A plastic cam turns on a fixed plastic post, and something must stop it from lifting off. That is this part's whole job.

Take the post's end face as the datum. It is 12.7 mm across, with a hole in the middle for a 4.8 mm thread-forming screw whose head is 9.1 mm wide and 4 mm high. The cam's bore is 13 mm there, and its flat face lies 0.3 mm below the post's end. That face is the floor of a round recess, 27 mm wide with an R0.5 corner. The recess is open towards the engine, and nothing may stand more than 8.7 mm above the datum.

The cam must stay free to turn with the screw tight. A pawl can push it sideways with 267 N, which tilts it against this part. Damp and dust get in. One per starter, 200,000 a year.

The part has to clamp on the post and only overhang the cam. A flat ring does both: tightened on the post's end, it leaves the cam its 0.3 mm.

At 20 mm across it covers the cam's face by 3.5 mm all round the 13 mm bore, enough to hold a tilting cam, and stays over 3 mm clear of the recess wall. The 5.3 mm hole passes the 4.8 mm screw and leaves the 9.1 mm head 1.9 mm of bearing on each side.

I make it from 1.2 mm DC01 steel. With the screw's head it stands 5.2 mm high, well inside the 8.7 mm. It is stamped, tumbled so that no burr scrapes the plastic, and zinc plated against damp.

The part in CadQuery (millimetres):

```python
"""Washer."""

import cadquery as cq

WASHER_D = 20
WASHER_HOLE_D = 5.3
WASHER_T = 1.2
outer = WASHER_D
hole = WASHER_HOLE_D
thickness = WASHER_T

result = cq.Workplane("XY").circle(outer / 2).circle(hole / 2).extrude(thickness)
```
